Needed: 6,000 strap buttons a year for riding spurs, two on each.

The leather strap end is 3 to 5 mm thick. Its slit hole, 6 to 8 mm across, is pushed over the button by hand and must not come off in use. The strap then pulls with up to 100 N, square to the button's axis.

The button is fixed for good to a steel leaf 3 mm thick, through a 4 mm hole with a 90° countersink, 7 mm across, on the back. The back lies against the boot, so nothing may stand proud of it. The leaf's end is 12 mm wide and rounded about the hole.

The front is on show and should carry some ornament that suits western tack. It meets rain, mud and sweat, and the owner oils it.

Ornament on a domed head points to investment casting, here in steel that is then browned. The head is 22 mm across, nearly three times the largest strap hole, and 4.8 mm high with a rounded rim that eases through the slit. A rosette of twelve petals stands in a ground sunk 0.4 mm, shallow enough to leave the die along the axis.

The stem is 6.3 mm thick, so a 6 mm hole stretches slightly. Its 6.2 mm length leaves 1.2 mm over the thickest strap.

Below it a 3.9 mm tenon is turned, leaving a shoulder 1.15 mm wide on the leaf. Hole and countersink hold 55.4 mm³; a tenon 5 mm long brings 59.7 mm³, so peening fills them and the rest is dressed flush. With a 3 mm strap hard against the head, 100 N x 4.7 mm on the 4 mm neck gives 75 MPa, even without help from the shoulder.

CAD program (FreeCAD, mm):

```python
"""Button. A strap button with a rosette in relief; with a length for the tenon, as it is before peening."""

import FreeCAD as App
import Part
from FreeCAD import Vector

EDGE_R = 0.5
LEAF_T = 3
BUTTON_D, BUTTON_H, BUTTON_RIM, RIM_R = 22, 4.8, 1.9, 2
STEM_D, STEM_L = 6.3, 6.2  # for a strap end 3 to 5 thick
TENON_HOLE, SINK_D = 4, 7
TENON_D = TENON_HOLE - 0.1  # as turned
FIELD_D, RELIEF, PIP_D = 17, 0.4, 3.4
PETALS, PETAL_L, PETAL_W, PETAL_AT = 12, 5.4, 2, 5.2


def edges_at(shape, z):
    """The edges that lie level at height z."""
    return [e for e in shape.Edges if all(abs(v.Z - z) < 1e-4 for v in e.Vertexes)]


def dome(drop=0):
    """The button's head, with its crown lowered by drop."""
    top, rim = STEM_L + BUTTON_H - drop, STEM_L + BUTTON_RIM - drop
    crown_r = ((BUTTON_D / 2) ** 2 + (top - rim) ** 2) / (2 * (top - rim))
    crown = Part.makeSphere(crown_r, Vector(0, 0, top - crown_r))
    head = Part.makeCylinder(BUTTON_D / 2, 2 * BUTTON_H, Vector(0, 0, STEM_L)).common(crown)
    return head.makeFillet(RIM_R, edges_at(head, rim))


tenon = None

base = Vector(0, 0, STEM_L)
field = Part.makeCylinder(FIELD_D / 2, 2 * BUTTON_H, base)
pip = Part.makeCylinder(PIP_D / 2, 2 * BUTTON_H, base)
ellipse = Part.Ellipse(Vector(PETAL_AT, 0, STEM_L), PETAL_L / 2, PETAL_W / 2)
petal = Part.Face(Part.Wire([ellipse.toShape()])).extrude(Vector(0, 0, 2 * BUTTON_H))
petals = [
    petal.rotated(Vector(0, 0, 0), Vector(0, 0, 1), i * 360 / PETALS) for i in range(PETALS)
]
relief = field.cut([pip] + petals).cut(dome(RELIEF))

button = dome().cut(relief).fuse(Part.makeCylinder(STEM_D / 2, STEM_L)).removeSplitter()
button = button.makeFillet(EDGE_R, edges_at(button, STEM_L))
if tenon:
    button = button.fuse(Part.makeCylinder(TENON_D / 2, tenon, Vector(0, 0, -tenon)))
else:  # swollen to fill the leaf's hole and countersink
    sink = (SINK_D - TENON_HOLE) / 2
    button = button.multiFuse(
        [
            Part.makeCylinder(TENON_HOLE / 2, LEAF_T - sink, Vector(0, 0, sink - LEAF_T)),
            Part.makeCone(SINK_D / 2, TENON_HOLE / 2, sink, Vector(0, 0, -LEAF_T)),
        ]
    )

result = button.removeSplitter()
Part.show(result)
```
